- One of two free wheels that carry the back of a light floor robot on hard floors.
- Axis: a fixed steel pin, 2 mm in diameter, 12 mm above the floor.
- Pocket round the wheel, measured from the pin: side walls 12.2 mm apart at pin height, ends 13.5 mm away, roof 13.5 mm above.
- Load: normally under 2 N; 39 N when someone leans on the robot.
- Rolls at up to 0.2 m/s through dust and hair, without lubrication.
- 400,000 a year.

The pin's height fixes the diameter at 24 mm. Polypropylene runs dry on steel under this load and is cheap to mould at 400,000 a year.

The bore is 2.2 mm and bears over the middle 5.6 mm. Under a leaning hand that is 39/(2 x 5.6) = 3.5 MPa. Towards both ends it opens out, so only the middle has to be accurate. The hub is 11.4 mm long, longer than the 10 mm rim, so the hub meets the pocket's walls first, near the axis, where rubbing brakes least. About 0.4 mm stays free at each side.

A 1.6 mm web joins hub and rim. Twenty half-round notches cut the tread from each side but stop 1.2 mm short of the middle. The unbroken crown between them rolls smoothly. It is also where the mould parts, so each half draws its own notches straight out and no slide is needed.

The model, in build123d:

```python
"""Idler, drawn lying flat: the pin's axis is Z, and z = 0 is the middle of the wheel's width."""

import functools
from math import cos, radians, sin, tan
from build123d import *

DRAFT, FINE_DRAFT = 1.0, 0.6
PLAY = 0.2
IDLER_D = 24
IDLER_W = 10
IDLER_PIN = 2


def lean(height, angle=DRAFT):
    return height * tan(radians(angle))


def polar(r, angle, about=(0, 0)):
    return (about[0] + r * cos(radians(angle)), about[1] + r * sin(radians(angle)))


def profile(points, plane=Plane.XY):
    """A polygon; a third number at a corner is its radius."""
    with BuildSketch() as s:
        Polygon(*[p[:2] for p in points], align=None)
        for x, y, radius in (p for p in points if len(p) > 2):
            fillet(s.vertices().sort_by_distance((x, y, 0))[0], radius)
    return plane * s.sketch


def turned(points, at=((0, 0),), mode=Mode.ADD, arc=360, middle=(180,)):
    """Revolves a section (radius, height) about upright axes; an arc of it lies about each angle of middle."""
    solid = revolve(profile(points, Plane.XZ), Axis.Z, arc, mode=Mode.PRIVATE)
    add([Pos(*p) * Rot(Z=a - arc / 2) * solid for p in at for a in middle], mode=mode)


def posts(at, d, z0, z1, draft=FINE_DRAFT, mode=Mode.ADD):
    """Round posts or cored holes that rise or hang from z0, of diameter d at their tip z1."""
    turned([(0, z0), (d / 2 + lean(abs(z1 - z0), draft), z0), (d / 2, z1), (0, z1)], at, mode)


@functools.cache
def make_idler():
    r, half = IDLER_D / 2, IDLER_W / 2
    side = [(IDLER_PIN / 2 + PLAY / 2, 2.8), (IDLER_PIN / 2 + 0.4, half + 0.7), (2.5, half + 0.7), (2.7, 0.8), (r - 2.3, 0.8), (r - 2.1, half), (r - 0.7, half), (r - 0.1, 2)]
    with BuildPart() as p:
        turned([*side, (r, 0), *[(x, -z) for x, z in side[::-1]]])
        for way in (1, -1):
            posts([polar(r, angle) for angle in range(9, 360, 18)], 1.3, way * (half + 1), way * 1.2, 2, Mode.SUBTRACT)
    return p.part


result = make_idler()
```
